Liquid enters a drone's spray boom between two tubes that lie end to end. One part must join them and take the supply hose's elbow.

Interfaces, from the part's middle on the tubes' axis:
- a tube from each side, 20 mm outside, with bores of 17 and 18 mm;
- an elbow with a G1/8 stud 6 mm long, square to the axis at the middle, sealed on its thread.

It must also:
- hold 3.5 bar, which pushes each tube outward with 110 N;
- let both tubes be pulled out for cleaning, so nothing may be glued;
- use the boom's stock O-rings, 20 × 1.5 mm;
- resist crop spray.

The maker needs 1,000 a year.

With only 1,000 a year and nothing but round features, I turn this from 6061-T6 bar and save a casting die. The port and screw holes are tapped in a jig. Bare, this alloy would pit in crop spray, so the part is anodised after tapping.

In the middle a land 10 mm long with an 18 mm bore stops both tubes without narrowing the flow. It is just long enough for the 9.73 mm port to open between the tube ends. On each side a 20.1 mm seat takes 14 mm of tube, with a chamfered mouth.

Each seat has an O-ring groove 8 mm from the middle. It is 1.2 mm deep from the tube's surface, which squeezes the 1.5 mm cord by a fifth. An M4 set screw at 13 mm holds the tube against the 110 N. It lies outside the ring, so its thread stays out of the liquid.

The body is 36 mm in diameter. That gives the port 9 mm of depth for the 6 mm stud and the set screws 8 mm of thread. Coned ends remove metal that carries nothing.

The part in build123d (millimetres):

```python
"""Feed coupling."""

from build123d import *

G18_D = 9.73
BOND = 0.1
BOOM_D = 20
RING_GROOVE = (1.2, 2)
SLEEVE_RING_X = 9  # only the default of ring_grooves; this part's rings lie at COUPLING_RING_Z
SADDLE_LEAD = 0.6
COUPLING_SEAT = 14
COUPLING_RING_Z, COUPLING_SCREW_Z = 8, 13  # an O-ring and a set screw on each tube
COUPLING_OUTSIDE = [(14, -19), (18, -15.5), (18, 15.5), (14, 19)]
UP, DOWN = (Align.CENTER, Align.CENTER, Align.MIN), (Align.CENTER, Align.CENTER, Align.MAX)
CUT = Mode.SUBTRACT


def outline(points):
    """A face through (x, y) corners; a third number rounds that corner."""
    face = Face(Wire.make_polygon([p[:2] for p in points]))
    for x, y, radius in (p for p in points if len(p) > 2):
        face = face.fillet_2d(radius, [face.vertices().sort_by_distance((x, y, 0))[0]])
    return face if face.normal_at().Z > 0 else -face


def half_section(outside, bore=0):
    """The section of a round piece: its outside as (r, z) from below, and its bore as a radius or likewise."""
    inside = bore if isinstance(bore, list) else [(bore, outside[0][1]), (bore, outside[-1][1])]
    return Plane.XZ * outline(outside + inside[::-1])


def along_x(x=0, y=0, z=0):
    return Location((x, y, z), (0, 90, 0))


def along_y(x=0, y=0, z=0):
    return Location((x, y, z), (-90, 0, 0))


both = lambda x: [x, -x]
GROOVE_R = BOOM_D / 2 + RING_GROOVE[0]


def ring_grooves(axis, apart=SLEEVE_RING_X):
    return [Solid.make_cylinder(GROOVE_R, RING_GROOVE[1], Plane((at - RING_GROOVE[1] / 2) * axis.direction, z_dir=axis.direction)) for at in both(apart)]


COUPLING_HALF = [(9, 19 - COUPLING_SEAT), ((BOOM_D + BOND) / 2, 19 - COUPLING_SEAT), ((BOOM_D + BOND) / 2, 19 - SADDLE_LEAD), ((BOOM_D + BOND) / 2 + SADDLE_LEAD, 19)]
COUPLING_BORE = [(r, -z) for r, z in COUPLING_HALF[::-1]] + COUPLING_HALF

with BuildPart() as coupling:
    revolve(half_section(COUPLING_OUTSIDE, COUPLING_BORE), Axis.Z)
    add(ring_grooves(Axis.Z, COUPLING_RING_Z), mode=CUT)
    with Locations(along_x()):
        Cylinder(G18_D / 2, 20, align=UP, mode=CUT)
    with Locations(*[along_y(0, 0, z) for z in both(COUPLING_SCREW_Z)]):
        Cylinder(2, 20, align=DOWN, mode=CUT)

result = coupling.part
```
